- The lid of a 1U rack power strip; it keeps fingers away from mains parts.
- It lies on a steel case 445 x 90 mm and 42 mm high, on two flanges 14 mm wide along the long edges.
- Fixing points, from the centre: x = 0 and ±203 mm, y = ±36.5 mm. Each is an M3 thread with a 90 degree countersink 4.2 mm wide at its top.
- The closed case may be 43.7 mm high at most, with paint on all faces and a 0.1 mm label on top.
- The case is painted, yet the lid must be bonded to ground through its fixings.
- Dry rooms, black finish.
- 20,000 a year.

Only 1.7 mm is left above the case, and paint and label take about 0.4 mm of it. A flat 1.2 mm sheet fits. Screw heads must not stand proud, so all six holes are countersunk.

An M3 countersunk head is deeper than this sheet. The sink is 6.3 mm wide at the top and runs into a 4.6 mm hole, which leaves a 0.35 mm land instead of a knife edge. The tip of the head's cone passes through into the countersink of the thread below.

Bonding decides the material. The lid is galvanised steel, powder-coated with the countersinks masked, so each screw bears on bare zinc that does not rust. Plain steel left bare there would.

The outline matches the case, with corners rounded to 1 mm. The blank is pierced, countersunk and cut in one die, with no bends.

The part in CadQuery (millimetres):

```python
"""Cover. The origin is the middle of one long edge, on the underside; the centre lies at y = 45, and the sinks open upwards."""

import cadquery as cq

WIDTH = 445
DEPTH = 90
COVER_T, COVER_R, SINK_D, SINK_HOLE = 1.2, 1, 6.3, 4.6  # ISO 7046 M3 heads lie flush
COVER_PITCH, COVER_INSET = 203, 8.5
COVER_SCREWS = [(i * COVER_PITCH, y) for i in (-1, 0, 1) for y in (COVER_INSET, DEPTH - COVER_INSET)]

cover = (
    cq.Workplane("XY")
    .box(WIDTH, DEPTH, COVER_T, centered=(True, False, False))
    .edges("|Z")
    .fillet(COVER_R)
    .faces(">Z")
    .workplane(origin=(0, 0, 0))
    .pushPoints(COVER_SCREWS)
    .cskHole(SINK_HOLE, SINK_D, 90)
)

result = cover
```
